A 40 kg humanoid rides a skateboard with both feet fixed to it. This part is the foot's structure, between the ankle's force sensor and a glued rubber sole.

Datum: the part's underside, on the ankle's centre line; x runs toward the toes.

- The sensor is 75 mm across and 24 mm high. Its top must lie 42 mm up. Four M4 threads look down from it on a 56 mm circle, at 45° to x. Its cable leaves sideways, 15.5 mm above its base.
- M5 bolts come up from the board at x ±52, y ±54 mm; their nuts are fitted from above.
- Tracking markers with M4 studs go at x 84, y ±25, and at x 22, 56 mm toward the outer side.
- The foot stands in a tray of 218 × 146 mm with 18 mm corner cuts.

The ankle can press the toe edge down with 89.4 N m. Left and right should be the same part. Four a year.

The toe edge sets the strength: 89.4/0.108 = 828 N at the end of the foot. A bare 5 mm plate would see 828 × 64/(144 × 5²/6) = 88 MPa beside the sensor and would flex, which spoils the force reading. Ribs bring that to about 14 MPa.

So it is a tray milled from 6061-T6, 216 × 144 mm, with a 5 mm base. Ribs 5 mm wide run lengthwise, across and at ±33°. They rise from 10 mm at the rim to 30 mm at an 88 mm boss. Inner corners at the ribs have a 4.5 mm radius for the cutter.

The sensor sits 18 mm up in a 77 mm recess. Its cable leaves at 33.5 mm, above the boss. Countersunk M4 screws enter from below and stay flush under the sole.

The bolt holes lie in open pockets, where nuts can be reached. Side marker holes are on both edges, so one part fits either foot.

CAD program (CadQuery, mm):

```python
"""Foot plate. A ribbed tray that rises to a boss round the force sensor."""

import math
import cadquery as cq

ANKLE_Z = 115  # above the rubber sole's underside, which lies SOLE_T below this part
CLEAR = {3: 3.4, 4: 4.5, 5: 5.5, 6: 6.6}
SINK = 2.24  # ISO 10642 head, in diameters
ANKLE_REACH = 70
FOOT_L, FOOT_W, FOOT_CORNER, FOOT_H, FOOT_RIM_H, FOOT_BASE = 216, 144, 18, 30, 10, 5
FOOT_RIM, FOOT_RIB, FOOT_RIBS, FOOT_BOSS, FOOT_FILLET, SOLE_T = 4, 5, (0, 90, 33, -33), 88, 4.5, 3
SENSOR_D = 75
SENSOR_H = 24
SENSOR_CIRCLE = 56
SENSOR_SEAT = ANKLE_Z - ANKLE_REACH - SENSOR_H - SOLE_T
FOOT_BOLTS = [(x, y) for x in (-52, 52) for y in (-54, 54)]
TOE_MARKERS, SIDE_MARKER = [(84, -25), (84, 25)], (22, 56)

top = FOOT_BOSS / 2


def roof(plane, width, length):
    """A prism whose top slopes from the boss down to the rim on both sides."""
    half = [(width / 2, 0), (width / 2, FOOT_RIM_H), (top, FOOT_H)]
    points = half + [(-x, z) for x, z in reversed(half)]
    return cq.Workplane(plane).polyline(points).close().extrude(length, both=True)


def at_rib(edge):
    """Whether an upright edge lies on the side of a rib."""
    c = edge.Center()
    return any(
        abs(c.y * math.cos(math.radians(angle)) - c.x * math.sin(math.radians(angle))) < FOOT_RIB / 2 + 0.01
        for angle in FOOT_RIBS
    )


pockets = (
    cq.Workplane("XY")
    .workplane(offset=FOOT_BASE)
    .rect(FOOT_L - 2 * FOOT_RIM, FOOT_W - 2 * FOOT_RIM)
    .extrude(FOOT_H - FOOT_BASE)
    .edges("|Z")
    .fillet(FOOT_CORNER + 12)
    .cut(cq.Workplane("XY").circle(top).extrude(2 * FOOT_H))
)
for angle in FOOT_RIBS:
    rib = cq.Workplane("XY").box(2 * FOOT_L, FOOT_RIB, 4 * FOOT_H)
    pockets = pockets.cut(rib.rotate((0, 0, 0), (0, 0, 1), angle))
pockets = pockets.edges("|Z").filter(at_rib).fillet(FOOT_FILLET)

foot = (
    cq.Workplane("XY")
    .rect(FOOT_L, FOOT_W)
    .extrude(FOOT_H)
    .edges("|Z")
    .chamfer(FOOT_CORNER)
    .edges("|Z")
    .fillet(5)
    .intersect(roof("XZ", FOOT_L, FOOT_W))
    .intersect(roof("YZ", FOOT_W, FOOT_L))
    .cut(pockets)
)
foot = (
    foot.faces(">Z")
    .workplane(origin=(0, 0, 0))
    .hole(SENSOR_D + 2, FOOT_H - SENSOR_SEAT)
    .faces("<Z")
    .workplane(origin=(0, 0, 0))
    .polarArray(SENSOR_CIRCLE / 2, 45, 360, 4)
    .cskHole(CLEAR[4], SINK * 4 + 0.1, 90)
    .faces("<Z")
    .workplane(origin=(0, 0, 0))
    .pushPoints(FOOT_BOLTS)
    .hole(CLEAR[5])
    .faces("<Z")
    .workplane(origin=(0, 0, 0))
    .pushPoints(TOE_MARKERS + [(SIDE_MARKER[0], k * SIDE_MARKER[1]) for k in (-1, 1)])
    .hole(4)
)

result = foot
```
